A small lamp has to be fixed to the ball joint at the end of its arm, and turned about its mounting screw once when it is set up. This piece links the two.

What it meets, measured from the face on which the ball stud's collar seats:

- Ball stud: 1/4-20 thread, 9 mm long, with an 8.5 mm collar. It is bonded in and points straight out of the face.
- Lamp: a 34 mm cube-like housing with a flat side and one M4 thread, 9.5 mm deep, in that side. The thread's axis is square to the stud's.
- The screw's head must not stand out, because a hand grips here to aim the lamp.
- Aiming by hand puts up to 1 N m on the joint, which must not turn the lamp on its screw.

The lamp weighs about 0.1 kg. Eighty pieces are needed a year, for dry indoor use.

A thread and a screw hole at right angles need a solid block, and the lamp needs a flat seat. A 12 x 12 mm section in 6061, profiled on the mill, gives both.

The stud's thread is 10 mm deep for its 9 mm shank, and the tap drill goes on to about 14 mm. The lamp's screw hole must miss that, so it stands 17 mm from the seating face. The end is rounded about the screw, with a 6 mm radius, so it has no corner to catch the hand at any lamp angle.

A countersink takes the M4 head flush. A 20 mm screw passes the 12 mm block and enters the lamp by 8 mm, within its 9.5 mm thread.

Tightened to 2.5 N m, the screw pulls about 2.5 / (0.2 x 0.004) = 3,125 N. At a friction of 0.1 and a mean radius of 4 mm the seat holds 1.25 N m, above the 1 N m of aiming.

CAD program (CadQuery, mm):

```python
"""Lamp shoe. The ball stud seats on x = 0, and the lamp lies under it."""

import math
import cadquery as cq

CLEARANCE = {2: 2.4, 3: 3.4, 4: 4.5, 5: 5.5, 6: 6.6}
COUNTERSINK = 2.24  # times the thread, ISO 10642
TRIPOD_D = 6.35
TRIPOD_PITCH = 1.27
DRILL_POINT = 118
STUD_L = 9
SHOE_W, SHOE_SCREW = 12, 17


def tan(degrees):
    return math.tan(math.radians(degrees))


def tap_drill(d, pitch):
    return round(round((d - pitch) / 0.05) * 0.05, 2)


def tapped(d, depth, pitch):
    """A blind thread, drilled two pitches deeper."""
    drill_r = tap_drill(d, pitch) / 2
    drill_depth = depth + 2 * pitch
    return (
        cq.Workplane("XY")
        .polyline([
            (0, 0),
            (0, d / 2),
            (depth, d / 2),
            (depth, drill_r),
            (drill_depth, drill_r),
            (drill_depth + drill_r / tan(DRILL_POINT / 2), 0),
        ])
        .close()
        .revolve(360, (0, 0, 0), (1, 0, 0))
    )


shoe = (
    cq.Workplane("XY")
    .moveTo(0, -SHOE_W / 2)
    .lineTo(SHOE_SCREW, -SHOE_W / 2)
    .threePointArc((SHOE_SCREW + SHOE_W / 2, 0), (SHOE_SCREW, SHOE_W / 2))
    .lineTo(0, SHOE_W / 2)
    .close()
    .extrude(SHOE_W / 2, both=True)
    .cut(tapped(TRIPOD_D, STUD_L + 1, TRIPOD_PITCH))
    .faces(">Z")
    .workplane(origin=(SHOE_SCREW, 0, SHOE_W / 2))
    .cskHole(CLEARANCE[4], COUNTERSINK * 4, 90)
)

result = shoe
```
